Lid for a wafer-coating vacuum chamber, 20 a year. It rises 100 mm for loading. Datum: centre of the seal face; rear is 90°.

- Rim: 375 mm outside, O-ring on 346 mm; two 5 mm pins, 5 mm high, on 364 mm at 120° and 300°.
- Gas crossings, 4.6 mm, at 161 mm radius: 148°, 166° and 190° lead to 7/16-20 fittings on top at 176 mm radius; −12° to a tube foot there. That tube returns purge gas at 135.5 mm radius, −35°, through a second foot. Two M3 hold each foot, 10.5 mm either side of its gas hole, square to the radius.
- Below: showerhead 264 x 14 mm, eight M5 on 244 mm; purge gas enters around it.
- On top: inlet block, 76 mm, four M5 on 65 mm; ring heater 184/104 x 3 mm under a 6 mm cover, eight M8 on 212 mm. At 106 mm radius, two M8x1 thermocouples at 60° and 120° and an M8x1 thermal cut-out at 30°, each with a 3 mm probe 30 mm long. M5 earth screw at x 20, y 150 mm; M4 cable clip screw at x −50, y 152 mm.
- Rear: hanger pad, 173.5 mm from centre, four M8 at x ±26, z 18 and 44 mm.

It runs at 120 °C, bears full vacuum, and 150 N at its front edge when open. Dressed, it weighs 19 kg.

Thickness adds up from what the lid holds: 14 mm for the showerhead, 9 mm for heater and cover, and 40 mm of metal between, 63 mm in all. Air presses with 0.101 x 94,000 mm² = 9.5 kN. On 40 mm that gives 1.24 x 0.101 x (173/40)² = 2.3 MPa; even doubled at the 16 mm throat it is far below yield.

6061 spreads the ring heater's warmth and machines fast. The lid is turned from plate, with the seal face in one pass so that no step crosses the O-ring, then pocketed and drilled on a five-axis mill, which also reaches the leaning gas passages.

The hanger's flat would cut through the seal's track, so it stops 4.5 mm above the seal face and leaves a lip that carries the face on.

The showerhead's recess centres it at 264.2 mm, then widens to 278 mm. Purge gas spreads in this 7 mm gap. The pin holes are flared to 8.5 mm, to catch the pins as the lid sinks.

The part in build123d (millimetres):

```python
"""Lid."""

import math
from collections import namedtuple
from build123d import *

ZERO = Vector(0, 0, 0)
RIGHT, BACK, UP = Vector(1, 0, 0), Vector(0, 1, 0), Vector(0, 0, 1)
LEFT, FRONT, DOWN = -RIGHT, -BACK, -UP


def both(size, middle=0):
    return middle - size, middle + size


def about(size, middle=0):
    return both(size / 2, middle)


def polar(r, angle, z=0):
    return Vector(r * math.cos(math.radians(angle)), r * math.sin(math.radians(angle)), z)


def circle_of(count, d, start=0, z=0):
    return [polar(d / 2, start + 360 * k / count, z) for k in range(count)]


def several(value):
    return list(value) if isinstance(value, (list, tuple, range)) else [value]


def grid(xs, ys, zs=0):
    return [Vector(x, y, z) for x in several(xs) for y in several(ys) for z in several(zs)]


def spaced(count, pitch, middle=0):
    return [middle + pitch * (k - (count - 1) / 2) for k in range(count)]


def shifted(points, by):
    return [point + by for point in several(points)]


def at(point, way=UP, x=None):
    """The place of a piece whose z axis points that way."""
    x = x or (BACK if abs(way.X) > 0.999 else RIGHT - way * way.X)
    return Plane(point, x, way).location


def on(points, way=UP, x=None):
    return [at(point, way, x) for point in several(points)]


def within(places, inner):
    """Places or points of a piece, for each place of that piece."""
    return [(place * Pos(p)).position if isinstance(p, Vector) else place * p for place in several(places) for p in several(inner)]


def spot(place, x=0, y=0, z=0):
    return (place * Pos(x, y, z)).position


def aim(place, way=UP):
    return spot(place, *way) - place.position


WASHER = {4: (4.3, 9, 0.8), 5: (5.3, 10, 1), 6: (6.4, 12, 1.6), 8: (8.4, 16, 1.6), 12: (13, 24, 2.5)}
FOOTPRINT, FRAME_LOW, FRAME_TOP = 660, 120, 1330
TUBE = 40
INNER = FOOTPRINT / 2 - TUBE
TOP_RAIL_Z = FRAME_TOP - TUBE / 2
OPENING = (FRAME_LOW + TUBE, FRAME_TOP - TUBE)
DECK_RAIL_YS = (-160, 190)
REAR_RAIL_Z = 600
BULKHEAD_Y = 297
PLATE_T = 6
SKIN_T = 1
DECK_Z = FRAME_TOP + PLATE_T + SKIN_T
SHELF_T = 3
SHELF_Z = OPENING[0] + SHELF_T
GAS_BORE = 4.6
BOSS_THREAD = 11.11
BOSS_L = 9
AXIS, CHAMBER_D, CHAMBER_H = Vector(0, -60), 375, 170
INSULATOR_H = 3
CHAMBER = AXIS + UP * (DECK_Z + INSULATOR_H)
RIM = CHAMBER + UP * CHAMBER_H
RIM_PORTS, LID_PORTS = [[polar(r, angle) for angle in (190, 166, 148, -12)] for r in (161, 176)]  # precursor, reactant, water, vent; in the rim, and in the lid's top
LID_PINS = circle_of(2, 364, 120)
LID_PIN = (5, 16)
WELL_D = 3.1
PROBE_L = 30
LID_T, LID_RISE, LID_BLEND = 63, 100, 2.5
LID_FLAT, LID_LIP, LID_PORT_DEPTH = 173.5, 4.5, 18  # the lip carries the seal face on under the yoke's flat
LID_PASSAGES = [(low + DOWN, high + UP * (LID_T - LID_PORT_DEPTH + 2)) for low, high in zip(RIM_PORTS, LID_PORTS)]
LID = RIM + UP * LID_RISE
LID_TOP = LID + UP * LID_T
SHOWER_D = 264
SHOWER_T = 14
PURGE_GAP = (278, 10)
THROAT_D = 16
SHOWER_SCREWS = circle_of(8, 244, 22.5)
COVER_POCKET, COVER_T, COVER_SCREWS = (236, 84), 6, circle_of(8, 212)
HEATER_POCKET = (185, 103)
LID_HEATER_T = 3
LID_PROBES, LID_THERMOSTAT, LID_EARTH = [polar(106, angle) for angle in (120, 60)], polar(106, 30), Vector(20, 150)
INLET_SCREWS = circle_of(4, 65, 30)
PURGE_PORTS = [LID_PORTS[3], polar(135.5, -35)]
FOOT_SCREWS = grid(0, both(10.5))
TUBE_FEET = [at(LID_TOP + port, UP, port.normalized()) for port in PURGE_PORTS]
BRACKET_W, BRACKET_T = 120, 20
LIFT = Vector(0, 186)
LIFT_LOW = 975
CARRIAGE_T = 52
CYLINDER = (54, 310)
ROD_OUT = 155
CARRIAGE = LIFT + UP * (LIFT_LOW + ROD_OUT + WASHER[12][2])
BRACKET = CARRIAGE + FRONT * (CARRIAGE_T / 2 + BRACKET_T)
LID_BOLTS = grid(both(26), 0, (18, 44))
SHEET_T = 2
TRAY_X = 200
TRAY_FACE = TRAY_X + SHEET_T
BOX_BACK = -172
ARM_POST = Vector(244, 250, FRAME_TOP)
POST_W = 44
POST_H = 189
ARM_W = 50
ARM_ABOVE = 17
ARM_SLOPE = 47
KNUCKLE_BACK = 24
SHOULDER = ARM_POST + Vector(POST_W / 2 + KNUCKLE_BACK, 0, POST_H - ARM_ABOVE)
ARM = Pos(SHOULDER) * Rot(Y=-ARM_SLOPE)
TIE_SCREW = Vector(0, 10, 2)
CLIP_BORE = 10
Tie = namedtuple("Tie", "kind host place bundle")


def lane(name, kind, host, normal, along, points, bundle):
    """Holds in a row, named name1, name2 and so on, for a bundle of that diameter."""
    return {f"{name}{k}": Tie(kind, host, at(point, normal, along), bundle) for k, point in enumerate(several(points), 1)}


def tray_lane(name, along, ys, zs, bundle, normal=RIGHT, kind="Tie mount"):
    return lane(name, kind, "Electrics tray", normal, along, grid(TRAY_FACE if normal == RIGHT else TRAY_X, ys, zs), bundle)


def box_lane(name, along, xs, zs, bundle, normal=FRONT, kind="Tie mount"):
    return lane(name, kind, "Gas panel", normal, along, grid(xs, BOX_BACK + SHEET_T * (normal == BACK), zs), bundle)


def roof_lane(name, host, along, xs, ys, bundle):
    return lane(name, "Tie pad", host, DOWN, along, grid(xs, ys, FRAME_TOP if host == "Load plate" else OPENING[1]), bundle)


TIES = {
    **tray_lane("low", BACK, (235, 168, 118, 72, 25, -30, -105), 435, 10), **tray_lane("rise", UP, 268, (520, 700, 870), 7),
    **lane("wall", "Tie mount", "Bulkhead", FRONT, RIGHT, grid((150, 40, -220), BULKHEAD_Y, 370), 5),
    **lane("sill", "Tie pad", "Cross rail-3", FRONT, UP, Vector(120, INNER, REAR_RAIL_Z), 4),
    **tray_lane("mid", BACK, (-100, -30, 50, 112), 672, 6), **tray_lane("step", UP, 25, 780, 4), **tray_lane("high", BACK, (-70, -5, 55), 895, 5),
    **tray_lane("field", BACK, 190, 880, 10), **tray_lane("rear", UP, 250, (900, 1130), 9, LEFT),
    **roof_lane("aft", "Cable rail", RIGHT, (90, -70, -230), 303, 5), **roof_lane("side", "Top rail-2", BACK, -303, (220, 110, -70), 5),
    **lane("arm", "Tie mount", "Arm", BACK, aim(ARM, RIGHT), within(ARM, grid((90, 230, 370), ARM_W / 2, -20)), 6),
    **tray_lane("top", BACK, (-70, 35, 105), 1120, 7), **tray_lane("trunk", UP, 165, 1145, 14),
    **roof_lane("right", "Load plate", BACK, 235, (100, -40), 14), **roof_lane("beam", "Cross rail-1", RIGHT, (150, 40, -40, -150), DECK_RAIL_YS[0], 13),
    **roof_lane("left", "Load plate", BACK, -235, (-40, 60), CLIP_BORE), **lane("loop", "Tie pad", "Cross rail-2", FRONT, UP, Vector(-200, DECK_RAIL_YS[1] - TUBE / 2, TOP_RAIL_Z - 6), CLIP_BORE),
    **lane("lift", "Tie mount", "Lift bracket", LEFT, UP, grid(-BRACKET_W / 2, BRACKET.Y + 5, spaced(4, 110, 1355)), CLIP_BORE),
    **lane("lid", "Lid clip", "Lid", UP, BACK, LID_TOP + Vector(-40, 152), CLIP_BORE),
    **box_lane("hot", UP, 125, (900, 810), 7), **box_lane("bottles", RIGHT, (70, -60, -130), 755, 6, kind="Tie pillar"), **box_lane("sleeves", RIGHT, (90, -50, -185), 1070, 4),
    **tray_lane("flow", UP, -258, 690, 9, kind="Tie pad"), **box_lane("floor", RIGHT, (30, -140), 510, 6, kind="Tie pillar"),
    **tray_lane("hand", UP, -262, (900, 1120), 4, kind="Tie pad"), **tray_lane("gauge", UP, -115, (960, 1130), 4, LEFT), **tray_lane("pump", BACK, 70, 850, 4, LEFT),
    **lane("ram", "Tie pad", "Lift cylinder", BACK, RIGHT, LIFT + Vector(0, CYLINDER[0] / 2, 900), 3),
    **box_lane("back", RIGHT, (55, -40, -130, -215), 880, 8, BACK), **box_lane("head", UP, 10, (970, 1120), 4, BACK), **box_lane("door", UP, -255, (950, 1125), 4, BACK),
    **box_lane("air", UP, -272, (560, 770), 6, BACK), **lane("shelf", "Tie pad", "Shelf", UP, BACK, Vector(-272, 20, SHELF_Z), 6)}


def tie_screws(host):
    return [spot(tie.place, y=TIE_SCREW.Y) for tie in TIES.values() if tie.host == host and tie.kind != "Tie pad"]


def block(xs, ys, zs, r=0, along=Axis.Z, mode=Mode.ADD):
    """A box between limits; r rounds its edges along one axis."""
    low, high = (Vector(*[pick(limits) for limits in (xs, ys, zs)]) for pick in (min, max))
    box = Solid.make_box(*(high - low), Plane(low))
    add(box.fillet(r, box.edges().filter_by(along)) if r else box, mode=mode)


def pocket(xs, ys, zs, r=0, along=Axis.Z):
    block(xs, ys, zs, r, along, Mode.SUBTRACT)


def boss(d, length, points=ZERO, way=UP, mode=Mode.ADD):
    with Locations(*on(points, way)):
        Cylinder(d / 2, length, align=(Align.CENTER, Align.CENTER, Align.MIN), mode=mode)


def bore(d, depth, points=ZERO, way=UP):
    boss(d, depth, points, way, Mode.SUBTRACT)


def slanted_bore(d, start, end):
    bore(d, (end - start).length, start, (end - start).normalized())


def outline(corners, plane=Plane.XY):
    """A sketch through corners (x, y) or (x, y, radius)."""
    with BuildSketch(plane) as sketch:
        points = [tuple(corner)[:2] for corner in corners]
        turn = sum(a[0] * b[1] - a[1] * b[0] for a, b in zip(points, points[1:] + points[:1]))
        Polygon(*points[::1 if turn > 0 else -1], align=None)
        for x, y, r in [corner for corner in corners if len(corner) == 3]:
            fillet(sketch.vertices().sort_by_distance((x, y, 0))[0], r)
    return sketch.sketch


def turned(corners, point=ZERO, way=UP, mode=Mode.ADD):
    """Revolves corners (diameter, height) or (diameter, height, radius) about the axis through the point."""
    place = Plane(at(point, way))
    section = outline([(d / 2, *rest) for d, *rest in corners], Plane(point, place.x_dir, -place.y_dir))
    revolve(section, Axis(point, way), mode=mode)


def wells(points, way):
    bore(WELL_D, PROBE_L, points, way)
    bore(8, 10, points, way)


top, shelf, pilot = UP * LID_T, LID_T - COVER_T, SHOWER_D + 0.2
with BuildPart() as lid:
    turned([(THROAT_D, SHOWER_T), (pilot, SHOWER_T), (pilot, PURGE_GAP[1]), PURGE_GAP, (PURGE_GAP[0], 0), (CHAMBER_D - 2, 0), (CHAMBER_D, 1),
            (CHAMBER_D, LID_T, LID_BLEND), (THROAT_D, LID_T)])
    for (outer, inner), floor in ((COVER_POCKET, shelf), (HEATER_POCKET, shelf - LID_HEATER_T)):
        turned([(inner, floor), (outer, floor), (outer, LID_T), (inner, LID_T)], mode=Mode.SUBTRACT)
    pocket(about(CHAMBER_D), (LID_FLAT, CHAMBER_D), (LID_LIP, LID_T))
    bore(8, 20, shifted(LID_BOLTS, BACK * LID_FLAT), FRONT)
    bore(GAS_BORE, LID_T, PURGE_PORTS[1])
    bore(GAS_BORE, LID_PORT_DEPTH, shifted(LID_PORTS, top), DOWN)
    for passage in LID_PASSAGES:
        slanted_bore(GAS_BORE, *passage)
    bore(BOSS_THREAD, BOSS_L + 2, shifted(LID_PORTS[:3], top), DOWN)
    wells(shifted([*LID_PROBES, LID_THERMOSTAT], UP * shelf), DOWN)
    bore(8, 15, shifted(COVER_SCREWS, UP * shelf), DOWN)
    bore(5, 11, shifted([*INLET_SCREWS, LID_EARTH], top), DOWN)
    bore(4, 8, shifted(tie_screws("Lid"), -LID), DOWN)
    bore(3, 7, shifted(within(TUBE_FEET, FOOT_SCREWS), -LID), DOWN)
    bore(5, 10, shifted(SHOWER_SCREWS, UP * SHOWER_T))
    for pin in LID_PINS:
        turned([(0, 0), (LID_PIN[0] + 3.5, 0), (LID_PIN[0] + 0.5, 1.5), (LID_PIN[0] + 0.5, 7), (0, 7)], pin, mode=Mode.SUBTRACT)

result = lid.part
```
